When a robot parks a tool, a spring-loaded poppet closes on this part and keeps 7 bar in the tool. When it couples, the robot's air enters through it.

Datum: the valve's axis and the aluminium block's underside, z up into the block.

- Block: M14×1 thread from z = 2.2 to 7, below it a 14.8 mm recess for a 12 × 1.5 mm O-ring; above z = 7 a 17 mm chamber.
- Robot side: a seal closes round a 12 mm spigot whose end lies at z = −10. It needs 6 mm of spigot.
- Poppet: 8.1 mm guide running the full length, with three flutes for the air; flat 12.5 mm head that must stop on metal at z = 7.
- A nitrile ring, 11 mm outside and 1.5 mm deep, is moulded in under the head. Its bead stands 0.3 mm above z = 7 until the head squeezes it.
- The next valve's axis is 23 mm away.
- Load: about 130 N downward.
- Wet air, coolant; 800 a year.

Wet air and a bare spigot call for stainless steel, and 303 cuts freely. Turning it from hexagon bar leaves the spanner flats ready made: 17 mm across, 4 mm thick, bearing on the block's underside. Two neighbours then clear each other by more than 3 mm.

Below the hexagon the 12 mm spigot runs 6 mm with a chamfered end. The bore is 8.2 mm, which guides the poppet with 0.1 mm of play and leaves a 1.9 mm wall in the spigot.

Above the hexagon a 12.4 mm neck carries the O-ring, squeezed by a fifth, and then comes the M14×1 thread. Its 4 mm of engagement is ample for 130 N.

The mouth is recessed 11 mm wide and 1.5 mm deep for the nitrile. Round it a steel rim 0.8 mm wide stays at z = 7, where the poppet's head stops, so the rubber is never crushed further.

CAD program (CadQuery, mm):

```python
"""Valve seat. z = 0 is the face that bears on the block."""

import math

import cadquery as cq

EDGE = 0.5  # chamfer at the spigot's end
GLAND_W = 2.2
THREAD_TIP = 0.7
INSERT_M, INSERT_AF, INSERT_HEX, NOSE_D, NOSE_L, SEAT_Z, VALVE_BORE = 14, 17, 4, 12, 6, 7, 8.2  # the spigot is in the robot side's seal before the poppet lifts
SEAL_D = 11
SEAL_T = 1.5
INSERT_NECK = INSERT_M - 1.6


def half_section(points):
    """The half section of a turned piece, from (radius, z) corners."""
    return cq.Workplane("XZ").polyline(points).close()


thread, neck, nose, bore, tip = INSERT_M / 2, INSERT_NECK / 2, NOSE_D / 2, VALVE_BORE / 2, THREAD_TIP
end = -INSERT_HEX - NOSE_L
seat = half_section([
    (bore, end), (nose - EDGE, end), (nose, end + EDGE), (nose, -INSERT_HEX), (neck, 0), (neck, GLAND_W), (thread, GLAND_W),
    (thread, SEAT_Z - tip), (thread - tip, SEAT_Z), (SEAL_D / 2, SEAT_Z), (SEAL_D / 2, SEAT_Z - SEAL_T), (bore, SEAT_Z - SEAL_T),
]).revolve(360, (0, 0, 0), (0, 1, 0))
seat = seat.union(
    cq.Workplane("XY")
    .polygon(6, INSERT_AF / math.cos(math.pi / 6))
    .circle(bore)
    .extrude(-INSERT_HEX)
)

result = seat
```
